A sheet-steel control hood, 320 mm wide, 200 mm deep and 480 mm high with an open back, has to be fixed to a machine's aluminium table by a foot inside its lower edge. From the hood's centreline and outer front face, the table has M5 threads 49 and 146 mm to either side in rows 15 and 185 mm back, and two more 146 mm to either side at 100 mm; cables rise through three 25 mm ports, 114 mm right of the centreline and 47, 88 and 150 mm back. The hood's walls are 2 mm thick with an inside bend radius of 2 mm at the front corners, it weighs an estimated 8 kg with its controls, operators press on its front, and 40 are built a year.

With its back open, the hood's two side walls are tied together at the bottom only by the front. Lips folded from the walls would not change that until they were bolted down, so the foot is a closed ring, laser-cut flat from 2 mm DC01 and welded inside the hood.

It measures 316 x 198 mm and fits between the walls. Its front corners are rounded to 2.5 mm to clear the hood's 2 mm bends.

The window of 274 x 150 mm leaves at least 9 mm round every cable port. What remains is a strip 21 mm wide at the sides, 23 mm at the front and 25 mm at the back, enough for the 8.5 mm heads of M5 screws to bear fully. The ten holes are 5.5 mm.

The window's edge is broken because cables pass it. The foot is powder-coated with the hood.

CAD program (build123d, mm):

```python
"""Hood foot."""

from build123d import *

UP = (0, 0, 1)
LEFT = (-1, 0, 0)
RIGHT = (1, 0, 0)
FRONT = (0, -1, 0)
BACK = (0, 1, 0)
ABOVE, BELOW = (Align.CENTER, Align.CENTER, Align.MIN), (Align.CENTER, Align.CENTER, Align.MAX)
CUT = Mode.SUBTRACT
DRILL_POINT = 0.3  # of 118 degrees, in diameters
CLEAR = {3: 3.4, 4: 4.5, 5: 5.5, 6: 6.6, 8: 9, 10: 11}
COUNTERBORE = {3: 6, 4: 8, 5: 10, 6: 11, 8: 15, 10: 17}
SHEET = 2
HOOD_W = 320
HOOD_D = 200
FOOT_OPENING = (274, 150)
HOOD_SCREWS = [(x, HOOD_D / 2 + y) for x in (-146, -49, 49, 146) for y in (-85, 85)] + [(x, HOOD_D / 2) for x in (-146, 146)]


def seat(point, out):
    """A place at a point, with z along out; y stays upright where it can."""
    across = {LEFT: FRONT, RIGHT: BACK, BACK: LEFT}.get(out, RIGHT)
    return Location(Plane(origin=point, x_dir=across, z_dir=out))


def seats(points, out):
    return [seat(point, out) for point in points]


def level(points, z, out=UP):
    return seats([(x, y, z) for x, y in points], out)


def pair(apart):
    return (-apart / 2, apart / 2)


def block(x0, x1, y0, y1, z0, z1, mode=Mode.ADD):
    """A box between two values on each axis."""
    with Locations(((x0 + x1) / 2, (y0 + y1) / 2, (z0 + z1) / 2)):
        Box(abs(x1 - x0), abs(y1 - y0), abs(z1 - z0), mode=mode)


def drill(places, d, depth, pointed=False):
    with Locations(*places):
        Cylinder(d / 2, depth, align=BELOW, mode=CUT)
        if pointed:
            with Locations((0, 0, -depth)):
                Cone(0, d / 2, DRILL_POINT * d, align=BELOW, mode=CUT)


def clear(places, thread, depth, sink=0):
    """Clearance holes, counterbored for cap screws if sink is given."""
    drill(places, CLEAR[thread], depth)
    if sink:
        drill(places, COUNTERBORE[thread], sink)


with BuildPart() as foot:
    block(*pair(HOOD_W - 2 * SHEET), SHEET, HOOD_D, 0, SHEET)
    fillet(foot.edges().filter_by(Axis.Z).group_by(Axis.Y)[0], SHEET + 0.5)
    with Locations((0, HOOD_D / 2)):
        Box(*FOOT_OPENING, SHEET, align=ABOVE, mode=CUT)
    clear(level(HOOD_SCREWS, SHEET), 5, SHEET)

result = foot.part
```
